The supply cable of a robot arm plugs into a round M23 socket at the back of the base. We want socket and wiring to come out from outside, as one unit, when the socket is damaged. This part carries the socket.

Datum: the middle of a 25 mm window in the base's flat, bare aluminium pad. Four M4 threads lie round it on a 42 mm circle, at 45° to the edges; their heads are 7 mm across. The pad is flat for 21 mm to one side and 22 mm upward. The socket has an M20 x 1.5 thread 14 mm long and a hexagon 25 mm across flats, with its own O-ring under it. The cable's earth must reach the base through this part. Plugging and a tug on the cable load it. IP54, 0 to 45 °C, 400 pieces a year.

Earth has to pass through, so the plate is bare metal on a bare seat: 6061, uncoated. It is milled from flat bar, since 400 a year with a fine thread and a seal groove justify no tooling.

The plate is 40 mm square with 4 mm corners, within the pad's 21 mm on the short side. It is 6 mm thick, which gives the M20 x 1.5 thread four turns, and the screws clamp it over its full thickness. The four 4.5 mm holes sit in the corners, where the screw heads clear the socket's hexagon by 3 mm at any angle.

The face toward the base has a groove, 28.5 to 32.5 mm in diameter and 1.15 mm deep, for a 29 x 1.5 O-ring. It lies outside the 25 mm window and inside the screws, so water along the screw threads stays outside the seal. The rest of that face is metal on metal and carries the earth.

The model, in CadQuery:

```python
"""Socket plate."""

import cadquery as cq

CLEAR = {2.5: 2.9, 3: 3.4, 4: 4.5, 5: 5.5, 6: 6.6, 8: 9, 10: 11}
FACE_RING = (1.5, 2, 1.15)  # O-ring under the plate: cord, width and depth of its groove

SOCKET_PLATE = (40, 6, 4)  # comes off with the socket and its plugs: side, thickness, corner radius
SOCKET_BOLTS = (4, 4, 42, 45)  # a bolt circle: count, d, circle, start
SOCKET_RING = 29  # bore of the O-ring under the plate
SOCKET_THREAD = (20, 1.5)


def ring_groove(bore):
    """For an O-ring in a face that looks down."""
    cord, width, depth = FACE_RING
    return (
        cq.Workplane("XY")
        .circle((bore + cord + width) / 2)
        .circle((bore + cord - width) / 2)
        .extrude(depth)
    )


def make_socket_plate():
    """Stays bare, as does its seat: it leads the cable's earth from the socket's shell to the base."""
    side, thick, corner = SOCKET_PLATE
    thread, _ = SOCKET_THREAD
    count, d, circle, start = SOCKET_BOLTS
    return (
        cq.Workplane("XY")
        .box(side, side, thick, centered=(True, True, False))
        .edges("|Z")
        .fillet(corner)
        .cut(ring_groove(SOCKET_RING))
        .cut(cq.Workplane("XY").circle(thread / 2).extrude(thick))
        .cut(
            cq.Workplane("XY")
            .polarArray(circle / 2, start, 360, count)
            .circle(CLEAR[d] / 2)
            .extrude(thick)
        )
    )


result = make_socket_plate()
```
